Under each of a quadcopter's four motors, a 5 mm nylon deck reaches out from the end of the arm, and this part forms a second, lower deck that keeps the first from bending. With the rotor's axis as datum and x outward along the arm, it meets four 6 mm spacers, which hold it 5 mm below the nylon and pass M3 screws on the 45° diagonals, 16 mm apart on one and 19 mm on the other, and at (-28, ±8.3) it is held to the arm's collar by 2.2 mm tapping screws. The rotor pulls up with 14.3 N and twists with 0.22 N m, the place is wet and windy, and 400 are needed a year.

Two decks about 8.3 mm apart, centre to centre, turn the motor's bending into push and pull. At the tapping screws the moment is 14.3 N × 28 mm = 400 N mm, so this plate is pulled with 48 N.

Aluminium 6061-T6, 1.52 mm thick, is laser-cut and anodised against the wet. It is also hard enough for the motor screws' heads, which nylon would let sink in.

The outline is a 10 mm disc round each motor screw, running into a tongue 23 mm wide at the collar. A window of 13 × 10 mm takes out the middle of the neck. The two strips beside it are about 5 mm wide, so the pull gives only 3 MPa there. A 6 mm hole lies on the rotor's axis, and a short tab points outward.

The model, in CadQuery:

```python
"""Mount plate."""

from math import cos, radians, sin
import cadquery as cq

M3_CLEAR = 3.4
TAPPING_CLEAR = 2.5
TONGUE_W, TONGUE_END, TONGUE_X, TONGUE_Y = 23, -31.5, -28, 8.3  # two screws close the two decks into one frame
TONGUE_HOLES = [(TONGUE_X, -TONGUE_Y), (TONGUE_X, TONGUE_Y)]
MOTOR_PATTERN = (16, 19)  # four M3, the usual base of this motor size
MOTOR_HOLES = [(r / 2 * cos(radians(a)), r / 2 * sin(radians(a))) for r, a in zip(2 * MOTOR_PATTERN, (45, 135, 225, 315))]
PLATE_T = 1.52


def rounded_plate(x, length, width, radius):
    return (
        cq.Workplane("XY", origin=(x, 0, 0))
        .box(length, width, PLATE_T, centered=(True, True, False))
        .edges("|Z")
        .fillet(radius)
    )


arm = (
    cq.Workplane("XY")
    .polyline([(TONGUE_X, -TONGUE_W / 2), (-6, -9), (-6, 9), (TONGUE_X, TONGUE_W / 2)])
    .close()
    .extrude(PLATE_T)
)

plate = (
    cq.Workplane("XY")
    .circle(8)
    .extrude(PLATE_T)
    .pushPoints(MOTOR_HOLES)
    .circle(5)
    .extrude(PLATE_T)
    .union(rounded_plate(8, 18, 8, 2))
    .union(arm)
    .union(rounded_plate(TONGUE_X, 2 * (TONGUE_X - TONGUE_END), TONGUE_W, 2))
    .cut(rounded_plate(-18, 13, 10, 3))
)

holes = (
    cq.Workplane("XY")
    .pushPoints(MOTOR_HOLES)
    .circle(M3_CLEAR / 2)
    .extrude(PLATE_T)
    .pushPoints(TONGUE_HOLES)
    .circle(TAPPING_CLEAR / 2)
    .extrude(PLATE_T)
    .pushPoints([(0, 0)])
    .circle(3)
    .extrude(PLATE_T)
)

result = plate.cut(holes)
```
